Inside the low plinth of an outdoor car charger, this raised seat carries the steel column above an anchor plate, whose top face lies 47.5 mm below the underside of the sheet cover that the column stands on. Measured from the column's upright axis, the column is 240 mm wide and 120 deep and is held by four M10 bolts at 190 × 84 mm, turned from above only; conduits rise within 130 × 60 mm, and M12 anchor nuts at 380 × 220 mm need room for a 19 mm spanner. A person falling against the column from front or rear puts 500 N × 1.045 m = 522 N·m on the seat and 2.6 kN on each bolt of the far pair, in damp air, and 2,000 seats are made a year.

The seat has to bridge 47.5 mm of height and leave its middle open for cables. A channel does both: a flat web under the column and two legs down to the anchor plate. I laser-cut it from 6 mm S235 and fold both legs, which takes two bends in place of two seams.

It is 240 mm long, as the column is wide, and 160 deep. The legs' centres are then 154 mm apart and take the moment as 522 / 0.154 = 3.4 kN up and down. The channel's ends stop 70 mm short of the anchors' centres, which leaves the spanner room.

Nobody can hold a nut underneath, so the bolt holes are drilled to 12.5 mm for the 12.4 mm collars of M10 weld nuts. They lie 32 mm from the legs' inner faces; how far the web bends there is to be tested. The cable opening is 144 × 70. Zinc follows the welding.

The part in FreeCAD (millimetres):

```python
"""Saddle."""

import FreeCAD as App
import Part
from FreeCAD import Vector

T = 1.5  # sheet of the enclosure
BASE_H = 55
ANCHOR_T = 6
SADDLE_L, SADDLE_W, SADDLE_T, SADDLE_R = 240, 160, ANCHOR_T, 8
SADDLE_H = BASE_H - T - ANCHOR_T
BOLT_PITCH = (190, 84)  # close to the column's corners, which carry its bending
WELD_NUT_HOLE = 12.5
CONDUIT = (144, 70)  # opening over the site's conduit


def grid(pitch_x, pitch_y, x=0, y=0):
    """The four corners of a hole pattern about (x, y)."""
    return [(x + i * pitch_x / 2, y + j * pitch_y / 2) for j in (-1, 1) for i in (-1, 1)]


def block(length, width, height):
    """A box centred in x and y, standing on z = 0."""
    return Part.makeBox(length, width, height, Vector(-length / 2, -width / 2, 0))


def arch(length, width, height, radius):
    """A block with its two upper edges along x rounded."""
    body = block(length, width, height)
    edges = [e for e in body.Edges
             if abs(e.CenterOfMass.x) < 0.01 and e.CenterOfMass.z > height - 0.01]
    return body.makeFillet(radius, edges)


def channel(length, width, height, wall, radius):
    """A folded channel, open at z = 0, with its web at z = height; radius is the inside one."""
    room = arch(length, width - 2 * wall, height - wall, radius)
    return arch(length, width, height, radius + wall).cut(room)


def base_holes():
    opening = block(*CONDUIT, SADDLE_H)
    corners = [e for e in opening.Edges if abs(e.CenterOfMass.z - SADDLE_H / 2) < 0.01]
    holes = [opening.makeFillet(12, corners)]
    for x, y in grid(*BOLT_PITCH):
        holes.append(Part.makeCylinder(WELD_NUT_HOLE / 2, SADDLE_H + 2, Vector(x, y, -1)))
    return holes


saddle = channel(SADDLE_L, SADDLE_W, SADDLE_H, SADDLE_T, SADDLE_R)
saddle = saddle.cut(base_holes()).removeSplitter()

result = saddle
Part.show(result)
```
